Lid wanted for the wiring pocket on top of a servo motor's rear bracket. A fitter opens it to unplug the brake, then closes it again watertight to IP67.

Datum is the pocket's centre. The machined land round it reaches 21.5 mm forward, 20.5 mm rearward and about 21 mm to each side. The pocket's mouth is a cross: one arm is 35.1 mm long and 24.3 mm wide along the motor, the other 36.1 mm long and 25.3 mm wide across it. Four M3 threads stand on a grid of 32 mm along and 31 mm across. A nitrile gasket, 0.5 mm thick, lies between. No load acts but the gasket's pressure and an occasional knock. It sits in the open on a black motor. 4,000 a year.

A flat lid with four holes needs no tool: it is cut by laser from sheet, deburred and painted. Steel, DC01, presses the gasket evenly between the screws at only 1.2 mm of thickness, and paint protects it.

The outline is 41 × 42 mm, flush with the land's rear edge and sides, so no edge stands out to catch. It covers the pocket's mouth by about 3 mm at the ends of both arms, as a seat for the gasket. The corners are rounded to 4 mm and follow the screws.

The holes are 3.4 mm for M3, on the 32 × 31 mm grid, so cut and tapped positions may differ a little. They stand in the corners that the cross leaves free, outside the sealed opening. Water that creeps down a thread therefore ends in a blind hole and not in the pocket.

The part in build123d (millimetres):

```python
"""Top plate."""

from build123d import *

CLEAR = {3: 3.4, 4: 4.5, 6: 6.6}
TOP_PLATE = (41, 42)
TOP_SCREWS = (32, 31)
SHEET_T = 1.2
CUT = Mode.SUBTRACT


def corners(length, width):
    return [(sx * length / 2, sy * width / 2) for sx, sy in ((1, 1), (-1, 1), (-1, -1), (1, -1))]


size = TOP_PLATE
corner = 4
thickness = SHEET_T
holes = corners(*TOP_SCREWS)
hole_d = CLEAR[3]
window = None

with BuildPart() as p:
    with BuildSketch():
        RectangleRounded(*size, corner)
        with Locations(*holes):
            Circle(hole_d / 2, mode=CUT)
        if window:
            add(window, mode=CUT)
    extrude(amount=thickness)

result = p.part
```
